A driver's plastic case slides up against its heat sink and must lock there without screws. Four identical catches do this, two in each end wall, 75 mm apart. Heights are below the sink's underside.

- A hexagonal metal post, 5.5 mm across flats, runs from the sink to a circuit board 9 mm below. Its axis is 9 mm inside the case's outer face, the board's edge 5 mm. Post, sink and board must stay tight, metal on metal.
- The case's end wall is 1.7 mm thick. It has a window 9.5 mm wide, from 6 mm to 9 mm down, reaching from 6 mm on one side of the post's axis to 3.5 mm on the other.
- The sink has a notch over the wall, 2 mm deep, 3.5 mm long from its end and 16 mm wide, from 6 mm on the first side of the post's axis to 10 mm on the other. The wall's top stands in its outer 1.7 mm.
- Hold 25 N of pull each, flame-retardant, no tools.
- 24,000 a year.

There is already a post beside each window, so the clip is a sleeve round it and needs no fastener. Sink and board shut it in. It is 8.9 mm high in the 9 mm gap, so the post takes the clamping force and the plastic none.

The sleeve is D-shaped, with its flat side just inside the case's wall. A bore 6.5 mm wide passes over the post's corners, and the walls are about 1.5 mm thick. A small key, 1.8 mm high, enters the sink's notch and keeps the sleeve from turning.

The hook stands out 1.15 mm and catches the window's upper edge, 6 mm down. Below, it slopes away, so the rising case rides over it. Its root is 2.9 x 5.8 mm; 25 N gives 1.5 MPa in shear.

ABS V0 is moulded in two plates. Bore and outside taper 0.6°, and the hook lies on the outside, so no slide is needed.

CAD program (CadQuery, mm):

```python
"""Case clip. z = 0 is the sink's underside, up positive; the post's axis is x = y = 0, with the case's wall toward -x.

SINK_UNDER and WINDOW_TOP are heights above the case's bottom.
"""

import math
import cadquery as cq

SINK_UNDER = 53.5
NOTCH_DEEP = 2
PANEL_DRAFT = 1
PLAY = 0.1
CASE_DRAFT = 0.6
WINDOW_TOP = 47.5
CLIP_IN = 9
CLIP_BORE = 6.5
CLIP_T = 1.6
CLIP_BARB_W = 6
CLIP_FACE, CLIP_BARB = 1.8, 1.15  # from the case's outside to the clip's face, and its hook
SHORT_POST = 9


def slope(depth, angle):
    return abs(depth) * math.tan(math.radians(angle))


def clip_section(wall, z):
    """A D round the post, its flat side toward the case, a wall's thickness out from its bore."""
    r, face = CLIP_BORE / 2 + wall, CLIP_FACE - CLIP_IN + CLIP_T - wall
    corner = 0.4 + wall / 2
    return (
        cq.Workplane("XY", origin=(0, 0, z))
        .moveTo(0, r)
        .lineTo(face + corner, r)
        .tangentArcPoint((face, r - corner), relative=False)
        .lineTo(face, corner - r)
        .tangentArcPoint((face + corner, -r), relative=False)
        .lineTo(0, -r)
        .threePointArc((r, 0), (0, r))
        .close()
        .val()
    )


out, catch, high = CLIP_FACE - CLIP_IN, WINDOW_TOP - SINK_UNDER, SHORT_POST - PLAY
lean = slope(high, CASE_DRAFT)

body = cq.Solid.makeLoft([clip_section(CLIP_T, -high), clip_section(CLIP_T - lean, 0)], True)
bore = cq.Solid.makeLoft([clip_section(0, -high), clip_section(lean, 0)], True)

# the key in the sink's notch
key = (
    cq.Workplane("XY")
    .center(out + CLIP_T / 2, 0)
    .rect(CLIP_T - 0.3, CLIP_BARB_W - 0.4)
    .extrude(NOTCH_DEEP - 0.2, taper=PANEL_DRAFT)
)

barb = (
    cq.Workplane("XZ")
    .polyline([
        (out + 0.3, catch),
        (out - CLIP_BARB, catch),
        (out - CLIP_BARB, catch - 0.6),
        (out, -high),
        (out + 0.3, -high),
    ])
    .close()
    .extrude(CLIP_BARB_W / 2 - 0.1, both=True)
)

result = cq.Workplane(obj=body).cut(cq.Workplane(obj=bore)).union(key).union(barb)
```
